Lower housing half of a small wheel gear motor; it meets the cover at z = 0 and carries the gears. x runs from the output axis to the nose, z along the output; mm.
- Output shaft at x 0: 5.58 across at z −4.3, 5.51 at z −8.6; 0.2 N m in a jam.
- Gear hub on it, 7.4 across, rests at z −4.3 and must stay central before the shaft is in.
- Steel pin, 2 across, at x −11.25, upward from z −7.5; a gear rests at z −4.85.
- Motor: 20.1 round, 15.1 across flats, front face x −25.8, boss 6.15.
- Cover: hexagonal sockets 1.93 at (8.5, ±8.7), round 2.05 at (−24, ±9.3); 1.8 screws at (−23.1, ±5.8) reach z −5.6.
- Bracket: M3 at (−20.7, ±8.75), M2.5 at x 13.8.
- Elastic strap, eye 5.4 wide, pulls rearward at x −31.3.
- 2,000,000 a year.

At this volume the shell is moulded in ABS, in a mould of two halves. The walls round the gears are 1.2 mm thick and drafted along z.

The shaft turns in a bore 4.3 mm long with 0.12 mm play. Four ribs rise 1.3 mm above its boss and flare outward, so the loose gear drops in and stays central.

The pin is pressed 2.65 mm deep into a hexagon 1.94 mm across flats. The flats crush into the corners, which spares the boss and forgives size errors better than a round hole.

Four 2 mm pegs meet the cover: the front pair grips the 1.93 mm hexagons, the rear pair only locates. Their bosses are cored from outside to keep the walls even. Screws cut their thread in 1.5 mm pilot holes.

A half collar takes the motor, with two ribs that bear on its flat. A window beside the strap's hook lets a straight core form the underside of the lip.

The part in build123d (millimetres):

```python
"""Base shell."""

from math import radians, tan
from build123d import *

HEIGHT = 22.5
BLOCK_L = 37
NOSE_X = 11.2
REAR_X = NOSE_X - BLOCK_L
BASE_DEPTH = 8.6
WALL, ROOT_R = 1.2, 0.4  # wall, and radius of inside corners
DRAFT, BORE_DRAFT, JOURNAL_DRAFT, SHUT_OFF = 1, 0.6, 0.5, 3.5
NOSE_R, REAR_R, EDGE_R = 4, 0.6, 0.3
LEAD_IN = 0.3
COLLAR_L, COLLAR_R = 11.5, 11.2
COLLAR_FLAT = BASE_DEPTH
COLLAR_X = REAR_X - COLLAR_L
SEAT_PLAY, PILOT_PLAY = 0.2, 0.1  # round the can and the front boss of the FA-130 motor frame
SEAT_RIB_PITCH, SEAT_RIB_R, SEAT_RIB_RAMP = 10.6, 0.8, 2  # two ribs in each half of the seat bear on the can's flats
TAB_L, TAB_W, TAB_T, TAB_R, TAB_BLEND_R = 5, 5, 2.6, 0.6, 0.5
TAB_HOLE_D, TAB_HOLE_X = 2.8, NOSE_X + 2.6
MOUNT_X, MOUNT_PITCH, MOUNT_D = -20.7, 17.5, 3.1  # two M3 bolts, the TT motor bracket's pattern
MOUNT_BOSS_D = 5
SCREW_X, SCREW_PITCH = -23.1, 11.6
SCREW_BOSS_D = 3.8
PILOT_D = 1.5
NOSE_PEG, REAR_PEG = (8.5, 8.7), (-24, 9.3)
PEG_D, PEG_H, PEG_TIP_R = 2, 4.5, 0.8
NOSE_PEG_BOSS_D, REAR_PEG_BOSS_D = 4, 5
NOSE_CORE_D, REAR_CORE_D = 1.7, 2.2
CORE_DEPTH = BASE_DEPTH - WALL
LABEL_X, LABEL_L, LABEL_W, LABEL_R, LABEL_DEPTH = -20.8, 7, 11, 0.8, 0.2
DIMPLE_X, DIMPLE_D, DIMPLE_DEPTH = -19.6, 2.2, 0.35
HOOK_X, HOOK_W, HOOK_H, HOOK_R = -31.3, 5, 3.3, 0.9  # HOOK_X is the face that the strap pulls on
HOOK_STEM, HOOK_LIP, HOOK_LIP_T, HOOK_LIP_R = 1.4, 1.1, 1.1, 0.4
WINDOW_L, WINDOW_W = 1.7, 5.6
MOUNTS = [(MOUNT_X, s * MOUNT_PITCH / 2) for s in (1, -1)]
SCREWS = [(SCREW_X, s * SCREW_PITCH / 2) for s in (1, -1)]
NOSE_PEGS = [(NOSE_PEG[0], s * NOSE_PEG[1]) for s in (1, -1)]
REAR_PEGS = [(REAR_PEG[0], s * REAR_PEG[1]) for s in (1, -1)]
CENTRES = 11.25
PIN_X = -CENTRES
PIN_Z = -7.5
BASE_PIN_SEAT_AF = 1.94
RUNNING_PLAY = 0.12
PIN_BOSS_D, PIN_BOSS_Z = 4.2, -4.85
SHAFT_BOSS_D, SHAFT_BOSS_Z = 7.4, -4.3
NEST_RIBS, NEST_R, NEST_T, NEST_H, NEST_PLAY, NEST_FLARE = 4, 5.2, 0.9, 1.3, 0.4, 15  # ribs that centre the loose gear's hub until the shaft is in
B_HUB_D = 7.4
SHAFT_D = 5.4
FLAT_L = 7.9
SHAFT_L = 37.5
MOTOR_D, MOTOR_FLATS = 20.1, 15.1  # the FA-130 frame, as is the front boss
FRONT_BOSS_D = 6.15


def level(z):
    return Plane.XY.offset(z)


def post(d, z0, z1, draft=DRAFT):
    """A boss or core pin, d across at z0, that narrows toward z1."""
    length = abs(z1 - z0)
    root = Plane(origin=(0, 0, z0), x_dir=(1, 0, 0), z_dir=(0, 0, z1 - z0))
    if not draft:
        return Solid.make_cylinder(d / 2, length, root)
    return Solid.make_cone(d / 2, d / 2 - length * tan(radians(draft)), length, root)


def boss(d, top, root):
    """A drafted boss, d across at its top, that blends into the face at root."""
    way = 1 if top > root else -1
    foot = d / 2 + abs(top - root) * tan(radians(DRAFT))
    with BuildPart() as stem:
        with BuildSketch(Plane.XZ) as section:
            Polygon((0, top), (d / 2, top), (foot, root), (foot + 2 * ROOT_R, root), (foot + 2 * ROOT_R, root - way * ROOT_R / 2), (0, root - way * ROOT_R / 2), align=None)
            fillet(section.vertices().sort_by_distance((foot, root, 0))[0], ROOT_R)
        revolve(axis=Axis.Z)
    return stem.part


def lead_in(d, z, way):
    """The chamfer at the mouth of a bore that runs from z up (way 1) or down (-1)."""
    return post(d + 2 * LEAD_IN, z, z + way * 1.5 * LEAD_IN, 45)


def press_socket(af, depth, draft):
    """A six-sided socket for a round peg, with its lead-in. The flats crush into the corners, so it grips over a wider range of sizes than a round one and spares the boss."""
    with BuildPart() as socket:
        with BuildSketch():
            RegularPolygon(af / 2, 6, major_radius=False)
        extrude(amount=depth, taper=draft)
        add(lead_in(af + LEAD_IN / 2, 0, 1 if depth > 0 else -1))
    return socket.part


def shaft_d(from_tip):
    """The output shaft's diameter, which grows with its draft from each tip to the wheel."""
    return SHAFT_D + 2 * (from_tip - FLAT_L / 2) * tan(radians(JOURNAL_DRAFT))


def journal_bore(z0, z1):
    """A running bore for the output shaft; z0 is its end toward the wheel, which has the lead-in."""
    way = 1 if z1 > z0 else -1
    d = shaft_d(abs(way * SHAFT_L / 2 - z0)) + RUNNING_PLAY
    with BuildPart() as bore:
        add(post(d, z0, z1, JOURNAL_DRAFT))
        add(lead_in(d, z0, way))
    return bore.part


def double_d(d, flats):
    with BuildSketch() as section:
        Circle(d / 2)
        Rectangle(2 * d, flats, mode=Mode.INTERSECT)
    return section.sketch


def block_outline(inset=0):
    with BuildSketch() as outline:
        with Locations((NOSE_X - BLOCK_L / 2, 0)):
            Rectangle(BLOCK_L - 2 * inset, HEIGHT - 2 * inset)
        fillet(outline.vertices().group_by(Axis.X)[-1], NOSE_R - inset)
        fillet(outline.vertices().group_by(Axis.X)[0], REAR_R)
    return outline.sketch


def collar_prism(d, flats, x0, x1, side):
    """Half of a double-D prism along X, on one side of the parting plane."""
    with BuildPart() as prism:
        with BuildSketch(Plane.YZ.offset(x0)):
            add(double_d(d, flats))
        extrude(amount=x1 - x0)
        split(bisect_by=Plane.XY, keep=Keep.TOP if side > 0 else Keep.BOTTOM)
    return prism.part


def hook_window(side):
    """The window beside a hook and the room under its lip, which one tapered core forms."""
    start = MOTOR_FLATS / 2 - 1
    spread = (COLLAR_FLAT - start) * tan(radians(SHUT_OFF))
    with BuildPart() as window:
        with BuildSketch(level(side * start)) as mouth:
            with Locations((HOOK_X + WINDOW_L / 2, 0)):
                Rectangle(WINDOW_L + 2 * spread, WINDOW_W + 2 * spread)
        extrude(mouth.sketch, amount=side * (COLLAR_FLAT + HOOK_H - HOOK_LIP_T - start), taper=SHUT_OFF)
    return window.part


def motor_seat(side):
    """The room for the motor's can and the pilot for its front boss, each with a lead-in, less the ribs on the flat."""
    d, flats = MOTOR_D + SEAT_PLAY, MOTOR_FLATS + SEAT_PLAY
    with BuildPart() as rib:
        with BuildSketch():
            Polygon((COLLAR_X + 1, 0), (COLLAR_X + 1, SEAT_RIB_R - SEAT_PLAY), (COLLAR_X + 1 + SEAT_RIB_RAMP, SEAT_RIB_R), (REAR_X + WALL, SEAT_RIB_R), (REAR_X + WALL, 0), align=None)
        revolve(axis=Axis.X)
    with BuildPart() as seat:
        add(collar_prism(d, flats, COLLAR_X - 1, REAR_X + 1, side))
        split(bisect_by=Plane(origin=(REAR_X + 0.1, 0, 0), z_dir=(1, 0, side * tan(radians(BORE_DRAFT)))), keep=Keep.BOTTOM)
        with Locations((0, 0, side * (MOTOR_FLATS / 2 + SEAT_RIB_R))):
            with GridLocations(0, SEAT_RIB_PITCH, 1, 2):
                add(rib.part, mode=Mode.SUBTRACT)
        for x, flare in ((COLLAR_X, 2 * LEAD_IN), (COLLAR_X + 2 * LEAD_IN, 0)):
            with BuildSketch(Plane.YZ.offset(x)):
                add(double_d(d + flare, flats + flare))
        loft(ruled=True)
        with Locations(Plane.YZ.offset(REAR_X)):
            Cylinder((FRONT_BOSS_D + PILOT_PLAY) / 2, 4 * WALL)
            add(lead_in(FRONT_BOSS_D + PILOT_PLAY + LEAD_IN / 2, 0, 1))
    return seat.part


def shell(side, depth):
    """What base (side -1) and cover (side 1) share: tray, half collar with its hook, half tab, bosses and mounting holes."""
    floor, outer = side * (depth - WALL), -1 if side > 0 else 0
    with BuildPart() as hook:
        with Locations((HOOK_X + (HOOK_LIP - HOOK_STEM) / 2, 0, side * (COLLAR_FLAT + HOOK_H / 2))):
            Box(HOOK_STEM + HOOK_LIP, HOOK_W, HOOK_H)
        crest = hook.edges().group_by(Axis.Z)[outer].sort_by(Axis.X)[:3]
        fillet([*crest, *hook.edges().filter_by(Axis.Z).group_by(Axis.X)[0]], HOOK_R)
        fillet(hook.edges().group_by(Axis.Z)[outer].sort_by(Axis.X)[-1], HOOK_LIP_R)
    with BuildPart() as half:
        # Block
        extrude(block_outline(), amount=side * depth, taper=DRAFT)
        fillet(half.edges().group_by(Axis.Z)[outer], EDGE_R)
        # Collar, with draft on its end face
        add(collar_prism(2 * COLLAR_R, 2 * COLLAR_FLAT, COLLAR_X, REAR_X + WALL - 0.1, side))
        split(bisect_by=Plane(origin=(COLLAR_X, 0, 0), z_dir=(1, 0, -side * tan(radians(DRAFT)))), keep=Keep.TOP)
        add(hook.part)
        # Nose tab
        with BuildSketch() as tab:
            with Locations((NOSE_X + (TAB_L - WALL / 2) / 2, 0)):
                Rectangle(TAB_L + WALL / 2, TAB_W)
            fillet(tab.vertices().group_by(Axis.X)[-1], TAB_R)
        extrude(amount=side * TAB_T / 2, taper=DRAFT)
        fillet([e for e in half.edges(Select.NEW) if e.center().X > NOSE_X - EDGE_R and abs(e.center().Z) > EDGE_R], TAB_BLEND_R)
        with Locations((TAB_HOLE_X, 0)):
            add(post(TAB_HOLE_D, 0, side * TAB_T, 0), mode=Mode.SUBTRACT)
        # Gear room, less the bosses in its corners
        with BuildPart(mode=Mode.SUBTRACT) as room:
            extrude(block_outline(WALL), amount=floor, taper=DRAFT)
            fillet(room.edges().group_by(Axis.Z)[outer], ROOT_R)
            for places, d in ((MOUNTS, MOUNT_BOSS_D), (SCREWS, SCREW_BOSS_D), (NOSE_PEGS, NOSE_PEG_BOSS_D), (REAR_PEGS, REAR_PEG_BOSS_D)):
                with Locations(*places):
                    add(post(d, 0, floor, -BORE_DRAFT), mode=Mode.SUBTRACT)
        # Motor seat in the collar and the bulkhead
        add(motor_seat(side), mode=Mode.SUBTRACT)
        add(hook_window(side), mode=Mode.SUBTRACT)
        with Locations(*MOUNTS):
            add(post(MOUNT_D + 2 * depth * tan(radians(BORE_DRAFT)), 0, side * depth, BORE_DRAFT), mode=Mode.SUBTRACT)
    return half.part


face, floor = -BASE_DEPTH, WALL - BASE_DEPTH
with BuildPart() as peg:
    add(post(PEG_D, 0, PEG_H, BORE_DRAFT))
    fillet(peg.edges().sort_by(Axis.Z)[-1], PEG_TIP_R)
with BuildPart() as nest:
    top = SHAFT_BOSS_Z + NEST_H
    with BuildSketch(level(top)):
        with PolarLocations((SHAFT_BOSS_D / 2 - ROOT_R + NEST_R) / 2, NEST_RIBS, start_angle=180 / NEST_RIBS):
            Rectangle(NEST_R - SHAFT_BOSS_D / 2 + ROOT_R, NEST_T)
    extrude(amount=floor - top, taper=-BORE_DRAFT)
    add(post(B_HUB_D + NEST_PLAY, SHAFT_BOSS_Z, top, -NEST_FLARE), mode=Mode.SUBTRACT)
with BuildPart() as base:
    add(shell(-1, BASE_DEPTH))
    # Long output bearing, with the nest for the second gear's hub
    add(boss(SHAFT_BOSS_D, SHAFT_BOSS_Z, floor))
    add(nest.part)
    add(journal_bore(SHAFT_BOSS_Z, face), mode=Mode.SUBTRACT)
    # Press seat of the gear pin
    with Locations((PIN_X, 0)):
        add(boss(PIN_BOSS_D, PIN_BOSS_Z, floor))
        with Locations((0, 0, PIN_BOSS_Z)):
            add(press_socket(BASE_PIN_SEAT_AF, PIN_Z - PIN_BOSS_Z, 0), mode=Mode.SUBTRACT)
    # Pegs, on bosses that are cored from the outside
    with Locations(*NOSE_PEGS, *REAR_PEGS):
        add(peg.part)
    for places, d in ((NOSE_PEGS, NOSE_CORE_D), (REAR_PEGS, REAR_CORE_D)):
        with Locations(*places):
            add(post(d, face, face + CORE_DEPTH), mode=Mode.SUBTRACT)
    # Pilot holes of the case screws
    with Locations(*SCREWS):
        add(post(PILOT_D, 0, floor, BORE_DRAFT), mode=Mode.SUBTRACT)
        add(lead_in(PILOT_D, 0, -1), mode=Mode.SUBTRACT)
    # Label field and its dimple; the gate is at the seam on the +y side and not in the dimple
    with BuildSketch(level(face)):
        with Locations((LABEL_X, 0)):
            RectangleRounded(LABEL_L, LABEL_W, LABEL_R)
    extrude(amount=LABEL_DEPTH, mode=Mode.SUBTRACT)
    with Locations((DIMPLE_X, 0)):
        add(post(DIMPLE_D, face + LABEL_DEPTH, face + LABEL_DEPTH + DIMPLE_DEPTH, 45), mode=Mode.SUBTRACT)

result = base.part
```
